- Slides in a combination padlock. The button pushes it, and it moves the loop's latch only if three code sleeves are in line.
- Datum: x from the body's button end; y and z from the dial axis.
- Button: bears at x 2.5, stroke 2 mm, up to 100 N at a wrong code.
- Sleeve floors, 1.3 mm thick, start at x 17.4, 25.1 and 32.8. Each has a 3.6 mm hole and a 2 mm keyway out to radius 3.3, toward +z at the code.
- At rest the sleeves turn freely. A code change slides them 1.9 mm toward the button, and they must not turn then.
- Latch leg: x 3.8 to 5.0, y 6.8 to 8.8; moved both ways. The latch's plate lies over it, from x 3.8 on and from y 8.8 up.
- Return spring: 2.2 mm inside, from x 34.4 to 42.5.
- Guides: two ribs at y 3.5 to 4.5 leave z ±1.6 (x 4.7 to 10.8); a square hole in a wall leaves y and z ±1.6 (x 9.2 to 10.3).
- Keep below y 10 and above y -1.85.
- Greased; salt air. 200,000 a year.

A 3.4 mm rod passes the sleeves' holes and carries three lugs, 1.8 mm wide and reaching a radius of 3.1 mm. At rest each lug stops 0.25 mm short of a floor, so the sleeves turn. At a wrong code it hits the floor: 100 N on its 1.8 x 2.2 mm root is 25 MPa in shear.

The lugs are 2.2 mm long, so they still fill the keyways when the sleeves have shifted 1.9 mm.

A 3 mm square tail in the guides stops the spindle turning. On it stand a flag and a hook, each 1.2 mm thick, with 0.1 mm of play on either side of the latch's leg. The flag reaches y 9.2, under the limit of 10.

The rod steps down to 1.9 mm at x 34.4, which seats and centres the spring. It is one zinc die casting, parted at its middle plane, with the lugs all on one side. Tail, flag and hook have 1 degree of draft. So have the lugs' sides and ends, the rod's shoulder, its other end where it stands 0.2 mm proud of the tail, and the flat end of its tip: without it they would drag in the die. It takes 0.03 mm a face over the 1.5 mm that the lugs stand out and no more over the rod's 1.7 mm radius. The lugs have their full width and length at the root, where the shear is.

The part in CadQuery (millimetres):

```python
"""Spindle. Its origin lies on the dial axis, at the button end of the body; the latch's leg stands between its flag and its hook."""

import math

import cadquery as cq

DRAFT = 1
PLAY = 0.1
WALL = 1.5
DIAL_MID = 28.1
PITCH = 7.7
DIALS_X = [DIAL_MID + k * PITCH for k in (-1, 0, 1)]
SLEEVE_X = 17.4
FLANGE_T = 1
BUTTON_BACK = WALL + FLANGE_T
SPINDLE_R = 1.7
ROD_X = 12
SHOULDER_X = 34.4
TIP_R = 0.95
TIP_X = 39.5
LUG_R = 3.1
LUG_W = 1.8
LUG_L = 2.2
LUG_EDGE = 0.3
LUG_GAP = 0.25
TAIL, FLAG_T, FLAG_Y, HOOK_T = 3, 1.2, 9.2, 1.2
LATCH_Y = 8.8
LEG_Y = 6.8
LEG_T = 1.2
LATCH_X = BUTTON_BACK + FLAG_T + PLAY  # the leg is hooked to the spindle, so a wrong code blocks the latch too
HOOK_X = LATCH_X + LEG_T + PLAY

half, flag, hook_end = TAIL / 2, BUTTON_BACK + FLAG_T, HOOK_X + HOOK_T
notch_y, hook_y = LEG_Y - 2 * PLAY, LATCH_Y - 2 * PLAY

lug_side = LUG_W / 2
lug_root = math.sqrt(SPINDLE_R**2 - lug_side**2) - PLAY  # just inside the rod: the lug has its full size there and narrows outward
lug = (
    cq.Workplane("XY", origin=(0, 0, lug_root))
    .polyline([
        (-LUG_L, -lug_side), (-LUG_EDGE, -lug_side), (0, LUG_EDGE - lug_side),
        (0, lug_side - LUG_EDGE), (-LUG_EDGE, lug_side), (-LUG_L, lug_side),
    ])
    .close()
    .extrude(LUG_R, taper=DRAFT)
    .intersect(cq.Workplane("YZ").circle(LUG_R).extrude(2 * LUG_L, both=True))
)

tail = (
    cq.Workplane("XY")
    .polyline([
        (BUTTON_BACK, -half), (ROD_X + 1, -half), (ROD_X + 1, half), (hook_end, half), (hook_end, hook_y), (HOOK_X, hook_y),
        (HOOK_X, notch_y), (flag, notch_y), (flag, FLAG_Y), (BUTTON_BACK, FLAG_Y),
    ])
    .close()
    .extrude(half, taper=DRAFT)
    .mirror("XY", union=True)
)

def drafted_bar(x0, x1):
    """A bar wider than the rod; it trims the rod's flat ends to lean back from the parting plane."""
    return (
        cq.Workplane("XY")
        .moveTo((x0 + x1) / 2, 0)
        .rect(x1 - x0, 4 * SPINDLE_R)
        .extrude(2 * SPINDLE_R, taper=DRAFT)
        .mirror("XY", union=True)
    )


# Rod and tip are made over-long, then trimmed
rod = (
    cq.Workplane("YZ", origin=(ROD_X - 1, 0, 0))
    .circle(SPINDLE_R)
    .extrude(SHOULDER_X - ROD_X + 2)
    .intersect(drafted_bar(ROD_X, SHOULDER_X))
)
tip = (
    cq.Workplane("YZ", origin=(SHOULDER_X - 1, 0, 0))
    .circle(TIP_R)
    .extrude(TIP_X - SHOULDER_X + 1 + PLAY)
    .faces(">X")
    .chamfer(0.3 + PLAY)
    .intersect(drafted_bar(ROD_X, TIP_X))
)

part = tail.union(rod).union(tip)
for k in range(len(DIALS_X)):
    part = part.union(lug.translate((SLEEVE_X - LUG_GAP + k * PITCH, 0, 0)))

result = part
```
